The front end of a work platform's deck rolls out on two beams, one inside each side tube of the deck: 800 a year. Design the beam.

The datum is the axis of the support roller at the deck's end. The side tube is 66.7 mm wide and 117.5 high inside, and the roller's top is 7.9 mm above its inner floor. Fully out, the extension's nose plate, which is welded to the beam, stands 1,538 mm beyond the datum. The beam then travels 1,435 mm inward, where everything on it must stop within 2,079 mm of the datum.

At the tail, a 70 mm roller runs against the tube's ceiling between two cheeks, 54 mm over their outsides. Its axis is 40 mm behind the beam's end.

Load: 227 kg at the tip, possibly all over one beam, plus half of a 300 kg extension centred 800 mm out.

Out at full reach, the beam is a cantilever over the support roller. The moment there is 2,230 N × 1.54 m plus 1,470 N × 0.8 m, about 4.6 kNm. Rectangular tube of 63.5 × 101.6 × 4.76 mm has a section modulus of about 37,300 mm³, so it works at 124 MPa in S355.

The section also suits its neighbours. It leaves 3.2 mm of side play in the deck's tube, and its inside width of 54 mm takes the tail roller's cheeks, which fit inside it without play and are welded.

At 2,040 mm long, it keeps 502 mm behind the support roller when fully out, so the tail roller holds it down with 4.6 / 0.542 = 8.5 kN. When it is in, the tail roller ends 67 mm short of the limit.

Plain sawn ends are enough, so no drilling is needed before welding and paint.

CAD program (FreeCAD, mm):

```python
"""Long runner, along y with its nose at +y.

The origin is the beam's middle, 518 mm beyond the support roller's axis when fully out.
EXT_END (its first value is this beam's) and TAIL are measured from the deck's middle,
1,902 mm behind that axis.
"""

import FreeCAD as App
import Part
from FreeCAD import Vector

W5 = 4.763
RUNNER = (63.5, 101.6, W5)
EXT_END = (3440, 3090)
TAIL = 1400

length = EXT_END[0] - TAIL


def rounded_bar(width, height, radius):
    bar = Part.makeBox(width, length, height, Vector(-width / 2, -length / 2, -height / 2))
    long_edges = [e for e in bar.Edges if e.BoundBox.YLength > length / 2]
    return bar.makeFillet(radius, long_edges)


*size, wall = RUNNER
bore = rounded_bar(size[0] - 2 * wall, size[1] - 2 * wall, wall)

result = rounded_bar(*size, 2 * wall).cut(bore)
Part.show(result)
```
